Twelve pushers stand round a shaft and press switch contacts outward; we need 3,600 a year. Measure outward from the cam pins' axis, and up and down from mid-height. Two 10 mm pins, 24 mm long, run in cam grooves 10 mm deep. The cams' faces are at ±85.75 mm, their rims at 88 mm from the shaft's axis, and the pins travel between 63 and 76 mm from it. Guide plates at ±110 mm have grooves 16.2 mm wide and 8 mm deep. A contact bar rides on two shoulder screws at ±42 mm, seated at 46 mm; its back comes in to 62 mm. On half of the pushers a second one rides on screws at ±8.5 mm, seated at 58 mm. The screws take threaded inserts, M8 x 1 (fine pitch) outside and 10 mm long, and 10 mm springs surround them. The springs push back with 174 N in all. Contacts and cams may differ by 1,000 V, in hot oil.

It has to slide, carry 174 N and insulate, so I mill it from G10 laminate. About 37 mm of laminate lie between a cam pin and the nearest insert hole.

The plate is 16 mm thick, for 0.2 mm of play in the grooves. Its outer part, from 29 to 58 mm, is 235.6 mm tall and enters each groove by 7.8 mm. The inner part is only 170 mm tall and passes between the cams. The step at 29 mm stays 63 + 29 - 88 = 4 mm outside the cams' rims at the innermost position.

The pins sit 14 mm deep in the ends of the inner part, which leaves 10 mm standing out for the grooves. For the bar at ±42 mm, pockets 11 mm wide and 12 mm deep bring the screws' seats to 46 mm and hold the springs. The outer edge at 58 mm is the seat for the other screws, and stays 4 mm clear of the bar's back. Threads for the inserts go 14 mm deep.

The model, in build123d:

```python
"""Contact pusher."""

from functools import cache
from build123d import *

M6_SEAT = 11
SHORT_THREAD = 14
GUIDE_GAP = 110
GROOVE_DEPTH = 8
PUSHER_T = 16
WIPE = 4
PUSHER_L = 58
CONTACT_X = 62
CONTACT_T = 10
CONTACT_SCREW_Z = 42
TONGUE_Z = 85
CAM_PIN_D = 10
CAM_PIN_DEPTH = 14
SHOULDER_L = 30
INSERT_D = 8
OPEN_SPRING_L = SHOULDER_L - CONTACT_T
SPRING_SEAT = CONTACT_X + WIPE - OPEN_SPRING_L
SHUNT_SCREW_Z = 8.5
ADD, CUT = Mode.ADD, Mode.SUBTRACT
HANGING = (Align.CENTER, Align.CENTER, Align.MAX)
FLIP = Rot(180, 0, 0)
BOTH = (1, -1)


def up(z):
    return Pos(0, 0, z)


def spin(angle):
    return Rot(0, 0, angle)


def radial(r, angle=0, z=0, side=0):
    """A place whose own z points outward and whose own x points down."""
    return spin(angle) * Pos(r, side, z) * Rot(0, 90, 0)


def each(outer, inner):
    return [a * b for a in outer for b in inner]


def outline(points, plane=Plane.XY):
    """A closed sketch; a third number rounds that corner."""
    with BuildSketch(plane) as sketch:
        Polygon(*[p[:2] for p in points], align=None)
        for x, y, radius in (p for p in points if len(p) == 3):
            fillet(sketch.vertices().sort_by_distance((x, y, 0))[0], radius)
    return sketch.sketch


def pattern(feature, places, mode):
    with Locations(*places):
        add(feature.part, mode=mode)


def prism(points, z0, z1, at=(Pos(),), plane=Plane.XY, mode=ADD):
    with BuildPart() as feature:
        extrude(outline(points, plane.offset(z0)), z1 - z0, dir=plane.z_dir)
    pattern(feature, at, mode)


def web(points, thickness, at=(Pos(),), mode=ADD):
    """An upright outline (x, z), as thick to either side."""
    prism(points, -thickness / 2, thickness / 2, at, Plane.XZ, mode)


def drill(d, depth, places):
    """Holes from each place inward."""
    with Locations(*places):
        Cylinder(d / 2, depth, align=HANGING, mode=CUT)


CAM_PINS = [up(TONGUE_Z), FLIP * up(TONGUE_Z)]
CONTACT_SEATS, SHUNT_SEATS = ([radial(x, 0, way * z) for way in BOTH] for x, z in ((SPRING_SEAT, CONTACT_SCREW_Z), (PUSHER_L, SHUNT_SCREW_Z)))


@cache
def make_contact_pusher():
    tall = GUIDE_GAP + GROOVE_DEPTH - 0.2
    with BuildPart() as pusher:
        web([(-10, -TONGUE_Z), (29, -TONGUE_Z, 4.5), (29, -tall, 2), (PUSHER_L, -tall, 2), (PUSHER_L, tall, 2), (29, tall, 2), (29, TONGUE_Z, 4.5), (-10, TONGUE_Z)], PUSHER_T)
        drill(CAM_PIN_D, CAM_PIN_DEPTH, CAM_PINS)
        drill(M6_SEAT, PUSHER_L - SPRING_SEAT, each(CONTACT_SEATS, [FLIP]))
        drill(INSERT_D, SHORT_THREAD, CONTACT_SEATS + SHUNT_SEATS)
    return pusher.part


result = make_contact_pusher()
```
